The flooded lower fairing of an 11.7 kg underwater vehicle is made as two sides joined on the centre plane. This is the starboard one. Datum: centre plane, deck floor; x to starboard, y aft, z up.

- Chassis plate above: underside at z = 62, M4 screws from above at (62, -166) and (54, 20). Its 8 mm edge takes a 2.9 mm tapping screw at (81, -204).
- The upper fairing begins at z = 130; between y = -217 and -186 it comes down to z = 70.
- Upright thruster: 97 mm duct, axis at (105, -74), inlet at z = 96, drawing from below.
- A battery pod with 86 mm wide straps drops out downward, between y = -175 and 60.
- A straight driver from aft must reach that thruster's screws, at x = 95.5 and 114.5, z = 111 and 130.
- Across the seam with the upper fairing pass a bow thruster's 20 mm thick arm, near (105, -170), and the 5.7 mm leads of a bow and a stern thruster, near y = -140 and y = 93. The bow thruster's lead and its hydrophone's, 4 mm, are tied to this part at (110, -134) and (110, -143).
- The vehicle stands on this part, its twin and two skids further aft, on decks tilted 20 degrees; jolt 220 N.
- Smooth, coloured, sunproof; 30 a year.

The shell floods, so it needs stiffness for handling and not for depth: a 2.5 mm ASA skin. It prints standing on its stern, where most of the skin rises steeply. Filler and lacquer follow once both sides are bonded.

The jolt must not go through the skin. Two solid feet, 22 x 10 mm, at (51, -148) and (72, -20), run from the floor right up to the plate. With all 220 N on one foot, its chamfered sole sees 1.5 MPa. The rear foot stands further out, for tilt.

Two 12 mm posts hold the M4 inserts, and a tab at the chin takes the tapping screw. The battery bay is cut 45 mm out from the centre. Where the flank bridges the thruster's well it is solid, since a bare skin there would be a thin strip.

Two notches 18 mm wide let the driver through. Along the centre plane, ahead of the bay and behind it, runs a flange with bosses for three 3 mm dowels, which line up the joint for bonding.

CAD program (build123d, mm):

```python
"""Lower starboard shell. Here x runs to port, so this side lies at negative x; y and z are as in the brief."""

import functools
import math
from build123d import *

X, Y, Z = Vector(1, 0, 0), Vector(0, 1, 0), Vector(0, 0, 1)
SIDES = (1, -1)
CLEAR = {2.2: 2.5, 2.5: 2.9, 2.9: 3.3, 3: 3.4, 4: 4.5, 5: 5.5}  # clearance holes, ISO 273
INSERT_L = {3: 6, 4: 8, 5: 10, 8: 10}
PAD_Z = 24.5
PAD_PITCH = 19
PAD_HOLES = [(a * PAD_PITCH / 2, PAD_Z + b * PAD_PITCH / 2) for a in SIDES for b in SIDES]
THRUST_Z, TOE = 134, 35
BOW_AT, STERN_AT = (181, -187), (114, 139)
WELL_X, WELL_Y, WELL_Z, WELL_R = 105, -74, 96, 48.5
MORTISE_Z = 30
ARM_T = 20
HULL = [
    (-255, 177, (20, 174), (37, 165), (46, 153), (50, 133), (50, 92), (46, 68), (30, 57), 55),
    (-248, 187, (27, 184), (50, 172), (61, 157), (65, 134), (64, 90), (57, 64), (36, 53), 51),
    (-237, 198, (35, 194), (62, 180), (74, 161), (78, 135), (77, 89), (68, 61), (40, 50), 48),
    (-222, 208, (44, 204), (72, 187), (84, 164), (89, 135), (88, 88), (79, 57), (43, 45), 43),
    (-203, 215, (52, 211), (79, 194), (91, 167), (96, 135), (95, 86), (83, 52), (44, 37), 34),
    (-180, 219, (57, 216), (84, 198), (94, 169), (101, 137), (98, 86), (84, 48), (44, 23), 19),
    (-156, 222, (59, 219), (87, 198), (101, 167), (119, 139), (107, 88), (84, 46), (43, 13), 7),
    (-131, 222, (60, 219), (91, 195), (120, 166), (147, 141), (124, 91), (88, 46), (42, 10), 4),
    (-103, 221, (60, 217), (100, 194), (141, 168), (165, 142), (139, 93), (94, 46), (42, 10), 4),
    (-72, 219, (60, 214), (108, 194), (149, 170), (169, 142), (143, 93), (96, 46), (42, 10), 4),
    (-38, 214, (58, 209), (107, 192), (144, 170), (162, 142), (140, 92), (95, 46), (42, 10), 4),
    (-3, 209, (54, 204), (99, 190), (132, 169), (148, 142), (131, 90), (91, 45), (42, 10), 4),
    (30, 201, (48, 197), (86, 185), (113, 166), (126, 141), (114, 88), (82, 44), (40, 10), 4),
    (58, 192, (40, 189), (71, 180), (92, 163), (102, 139), (94, 88), (70, 44), (36, 12), 6),
    (81, 182, (33, 180), (57, 173), (72, 159), (78, 136), (75, 88), (58, 45), (30, 16), 10),
    (100, 173, (26, 171), (45, 166), (56, 155), (60, 134), (59, 90), (48, 48), (25, 21), 15)]
SHELL_WALL, SEAM_Z, SEAM_GAP, CHEEK_Y, CHIN_Y, WELL_LIP, LOWER_WELL_TOP = 2.5, 130, 0.4, -186, -251, 7, 76
JOINT_W, JOINT_T, DOWEL_D, DOWEL_L, DOWEL_PLAY, DOWEL_BOSS = 6, 2.4, 3, 12, 0.2, 8  # flange and dowels of the bonded joint on the centre plane
DOWELS = {"Upper": [(0, -189, 209), (0, 8, 201), (0, 88, 173)], "Lower": [(0, -232, 52), (0, -192, 33), (0, 80, 15)]}
FENDER_X, FENDER_Y = 137, (-122, -8)  # the flank is solid where it bridges a well
FENDER_TIP = 165  # the sharp lip of the seam is blunted where the flank is widest
KEY_NOTCH_Y, KEY_NOTCH_W, KEY_NOTCH_FACING = (40, 62), 18, (7, 6, 0)  # where the driver's lines to an upright thruster's screws leave the lower shell, cut square to its wall
CHIN_TAB_AT, CHIN_TAB_W, CHIN_TAB_T, CHIN_TAB_Z = 7, 8, 5, 57  # each is screwed to the chassis's edge, this far from its front corner
BAY_W, BAY_Y = 90, (-178, 66)
FEET, FOOT_SIZE = [(s * x, y) for s in SIDES for x, y in ((51, -148), (72, -20))], (22, 10)  # of the lower shell, up to the chassis; the vehicle stands a tilt of 23 degrees
SHELL_POSTS = [(s * x, y) for s in SIDES for x, y in ((62, -166), (54, 20))]
SHELL_TIES = (110, -134, 121), (110, -143, 129)  # for a bow thruster's lead and its hydrophone's
DECK_Z = 224
PLATE_Z, PLATE_T = 62, 8
FLOOR = PLATE_Z + PLATE_T
CHASSIS = [(30, -249, 5), (35, -211, 4), (80, -211, 5), (85, -175, 20), (91, -150, 8), (62, -122, 20), (48, -105, 20), (48, -45, 20),
           (78, -22, 10), (78, 30, 15), (48, 75, 20), (44, 100, 10), (61, 123, 6), (48, 145, 8), (27, 149, 4), (27, 161, 4)]
REAR_CRADLE_Y = -14
WING_X = 136
GRIP_Z = 116
GRIP_D = 19
SOUNDER_AT, SOUNDER_D, SOUNDER_L = (62, -212, 73), 48, 30


def seat(at, way=Z, x=None):
    """A place whose z points along way."""
    return Plane(origin=at, z_dir=way, x_dir=x).location


def polar(r, angle, z=0):
    return Vector(r * math.cos(math.radians(angle)), r * math.sin(math.radians(angle)), z)


def across(y):
    """The plane of (x, z) outlines at y; it faces the bow."""
    return Plane.XZ.offset(-y)


def both(half):
    """A half outline and its mirror image."""
    return [*half, *((-x, *rest) for x, *rest in half[::-1])]


def sided(side, at):
    """A point or direction of the port side, on either side."""
    x, y, z = at
    return Vector(side * x, y, z)


def outline(corners):
    """A face from corners (x, y) or (x, y, radius)."""
    runs = []
    for before, corner, after in zip(corners[-1:] + corners[:-1], corners, corners[1:] + corners[:1]):
        p = Vector(*corner[:2])
        if len(corner) == 2:
            runs.append([p])
            continue
        a, b = ((Vector(*q[:2]) - p).normalized() for q in (before, after))
        half, r = math.acos(a.dot(b)) / 2, corner[2]
        runs.append([p + a * (r / math.tan(half)), p + (a + b).normalized() * (r / math.sin(half) - r), p + b * (r / math.tan(half))])
    edges = []
    for run, following in zip(runs, runs[1:] + runs[:1]):
        edges += [Edge.make_three_point_arc(*run)] if len(run) == 3 else []
        edges.append(Edge.make_line(run[-1], following[0]))
    return Face(Wire(edges))


def prism(plane, corners, length, mode=Mode.ADD):
    extrude(plane * outline(list(corners)), amount=length, dir=plane.z_dir, mode=mode)


def block(xs, ys, zs, mode=Mode.ADD):
    with Locations(tuple(sum(span) / 2 for span in (xs, ys, zs))):
        Box(*(abs(b - a) for a, b in (xs, ys, zs)), mode=mode)


def bosses(spots, way, d, length, mode=Mode.ADD):
    with Locations(*(seat(at, way) for at in spots)):
        Cylinder(d / 2, length, align=(Align.CENTER, Align.CENTER, Align.MIN), mode=mode)


def holes(spots, way, d, depth):
    bosses(spots, way, d, depth, Mode.SUBTRACT)


def insert_holes(spots, way, size):
    holes(spots, way, size + 1, INSERT_L[size] + 2)


def lead_ins(spots, way, d, size=0.5, angle=45):
    with Locations(*(seat(at, way) for at in spots)):
        Cone(d / 2 + size, d / 2 - 0.1, (size + 0.1) / math.tan(math.radians(angle)), align=(Align.CENTER, Align.CENTER, Align.MIN), mode=Mode.SUBTRACT)


def corner_place(side, end):
    """A corner thruster's frame; end is -1 at the bow and 1 at the stern."""
    x, y = BOW_AT if end < 0 else STERN_AT
    way = polar(1, 90 + TOE)
    return seat((side * x, y, THRUST_Z), (side * way.X, end * way.Y, 0), Z)


def arm_place(side, end):
    at, inboard = (corner_place(side, end) * Pos(0, 0, MORTISE_Z)).position, polar(-1, TOE)
    return seat((at.X, at.Y, FLOOR), Z, (side * inboard.X, end * inboard.Y, 0))


@functools.cache
def hull(inset=0.0):
    """The smooth body through the stations, or the same a wall further in."""
    rings = [[Vector(0, y, keel), *(Vector(x, y, z) for x, z in side[::-1]), Vector(0, y, crown), *(Vector(-x, y, z) for x, z in side)] for y, crown, *side, keel in HULL]
    sections, last = [], len(rings) - 1
    for k, ring in enumerate(rings):
        fore, aft, points = rings[max(k - 1, 0)], rings[min(k + 1, last)], []
        for i, p in enumerate(ring):
            normal = (ring[(i + 1) % len(ring)] - ring[i - 1]).cross(aft[i] - fore[i]).normalized()
            flat = Vector(normal.X, 0, normal.Z)
            points.append(p + flat * (inset / flat.length ** 2) + Y * (0.1 * inset * ((k == last) - (k == 0))))
        sections.append(Wire([Edge.make_spline(points, periodic=True, parameters=list(range(len(points) + 1)))]))
    return Solid.make_loft(sections)


def hull_with_wells(inset):
    with BuildPart() as body:
        add(hull(inset))
        with Locations(*(seat((s * WELL_X, WELL_Y, SEAM_Z), Z, X * s) for s in SIDES)):
            Cylinder(WELL_R + inset, 300, mode=Mode.SUBTRACT)
        lips = [e for f in body.faces().filter_by(GeomType.CYLINDER) for e in f.edges() if e.geom_type != GeomType.LINE and e.center().Z > SEAM_Z + 15]
        fillet(lips, WELL_LIP - inset)
    return body.part


@functools.cache
def skin():
    return hull_with_wells(0) - hull_with_wells(SHELL_WALL)


def joint_flange(level):
    """Runs inside the crown or the keel, with a boss for each dowel."""
    column, inward = (1, -1) if level == "Upper" else (-1, 1)
    with BuildPart() as flange:
        with BuildSketch(Plane.YZ):
            with BuildLine():
                root = Spline([(station[0], station[column] + inward * SHELL_WALL / 2) for station in HULL])
                edge = Spline([(station[0], station[column] + inward * JOINT_W) for station in HULL])
                Line(root @ 0, edge @ 0)
                Line(root @ 1, edge @ 1)
            make_face()
        extrude(amount=JOINT_T, both=True)
        block((-DOWEL_L, DOWEL_L), (HULL[0][0] + 2, HULL[-1][0] - 2), (0, DECK_Z), Mode.INTERSECT)
        bosses([Vector(at) - X * DOWEL_BOSS for at in DOWELS[level]], X, DOWEL_BOSS, 2 * DOWEL_BOSS)
    return flange.part


def seam_notches():
    """Where the bow arms and the thrusters' leads pass between the two shells."""
    for s in SIDES:
        prism(Plane(arm_place(s, -1) * across(ARM_T / 2 + 1).location), [(55, 12), (100, 12), (100, 80), (55, 80)], ARM_T + 2, Mode.SUBTRACT)
        prism(Plane.YZ.offset(s * 146 - 30), [(-149, 122, 5), (-129, 122, 5), (-129, 147, 5), (-149, 147, 5)], 60, Mode.SUBTRACT)
        prism(Plane.YZ.offset(s * 70 - 25), [(78, 118, 5), (110, 118), (110, 150), (78, 150, 5)], 50, Mode.SUBTRACT)


def chin_tab_place(side):
    """On the chassis's edge; z points out of it, and x up."""
    corner, following = (sided(side, (x, y, PLATE_Z + PLATE_T / 2)) for x, y, _ in CHASSIS[2:4])
    along = (following - corner).normalized()
    return seat(corner + along * CHIN_TAB_AT, along.cross(Z) * side, Z)


WELL_SCREWS = [(WELL_X + x, WELL_Z + z) for x, z in PAD_HOLES]


@functools.cache
def lower_shell():
    with BuildPart() as feet:
        with BuildSketch():
            with Locations(*FEET):
                SlotOverall(*FOOT_SIZE, rotation=90)
        extrude(amount=PLATE_Z, dir=Z)
        chamfer(feet.edges().group_by(Axis.Z)[0], 1)
    with BuildPart() as posts:
        bosses([(x, y, 0) for x, y in SHELL_POSTS], Z, 12, PLATE_Z)
        for s in SIDES:
            block((s * 26, s * 75), (CHIN_Y - 2, CHIN_Y + 8), (40, FLOOR))  # the chin's lip
            block((s * FENDER_X, s * 180), FENDER_Y, (LOWER_WELL_TOP, SEAM_Z))
            for x, y, z in SHELL_TIES:
                prism(across(y + 2), [(s * (x + u), z + v) for u, v in ((-5, 0), (5, 0), (5, -60), (-5, -60), (-5, -5), (2.5, -5), (2.5, -2.5), (-5, -2.5))], 4)
        add(hull(SHELL_WALL / 2), mode=Mode.INTERSECT)
    with BuildPart() as shell:
        add(skin())
        add(posts.part)
        add(joint_flange("Lower"))
        step, top = CHEEK_Y + SEAM_GAP, SEAM_Z - SEAM_GAP
        prism(Plane.YZ.offset(-FENDER_TIP), [(CHIN_Y, PLATE_Z), (step, PLATE_Z), (step, top), (150, top), (150, -20), (CHIN_Y, -20)], 2 * FENDER_TIP, Mode.INTERSECT)
        seam_notches()
        for s in SIDES:  # the ducts carry the wells on
            holes([(s * WELL_X, WELL_Y, LOWER_WELL_TOP)], Z, 2 * (WELL_R + SHELL_WALL + 0.5), 60)
            with BuildSketch(Plane(origin=(s * WELL_X, WELL_Y, LOWER_WELL_TOP), x_dir=Y * s, z_dir=X * s)):
                Ellipse(WELL_R + 6, 42)
                split(bisect_by=Plane.ZX)
            extrude(amount=70, mode=Mode.SUBTRACT)
            block((s * 88, s * 108), (CHEEK_Y, CHEEK_Y + 14), (FLOOR + 12, SEAM_Z), Mode.SUBTRACT)
        with BuildSketch(Plane.YZ.offset(WING_X - 6)):
            with Locations((REAR_CRADLE_Y, GRIP_Z + 15)):
                SlotCenterToCenter(30, GRIP_D + 3, rotation=90)
        extrude(amount=40, mode=Mode.SUBTRACT)
        prism(Plane.XY.offset(-5), both([(BAY_W / 2, BAY_Y[0], 15), (BAY_W / 2, BAY_Y[1], 25)]), 50, Mode.SUBTRACT)
        holes([Vector(SOUNDER_AT) + Y], -Y, SOUNDER_D + 2, SOUNDER_L + 2)
        block((SOUNDER_AT[0] - 16, 100), (SOUNDER_AT[1] - SOUNDER_L - 1, SOUNDER_AT[1] + 1), (30, FLOOR), Mode.SUBTRACT)
        add(feet.part)
        for s in SIDES:
            for (x, z), y in zip(WELL_SCREWS[::2], KEY_NOTCH_Y):
                with BuildSketch(Plane(origin=(s * x, y, z), x_dir=Z, z_dir=sided(s, KEY_NOTCH_FACING))):
                    SlotCenterToCenter(2 * PAD_PITCH, KEY_NOTCH_W)
                extrude(amount=KEY_NOTCH_W / 2, both=True, mode=Mode.SUBTRACT)
            tab, low, high = Plane(chin_tab_place(s)), CHIN_TAB_Z - PLATE_Z - PLATE_T / 2, PLATE_T / 2 - SEAM_GAP
            prism(tab, [(low, -CHIN_TAB_W / 2), (high, -CHIN_TAB_W / 2, 3), (high, CHIN_TAB_W / 2, 3), (low, CHIN_TAB_W / 2)], CHIN_TAB_T)
            holes([tab.origin], tab.z_dir, CLEAR[2.9], CHIN_TAB_T)
        insert_holes([(x, y, PLATE_Z) for x, y in SHELL_POSTS], -Z, 4)
    return shell.part


whole = lower_shell()
dowels = DOWELS["Lower"]
side = -1

with BuildPart() as half:
    add(whole)
    split(bisect_by=Plane.YZ, keep=Keep.TOP if side > 0 else Keep.BOTTOM)
    holes(dowels, X * side, DOWEL_D + DOWEL_PLAY, DOWEL_L / 2 + 0.4)
    lead_ins(dowels, X * side, DOWEL_D + DOWEL_PLAY)

result = half.part
```
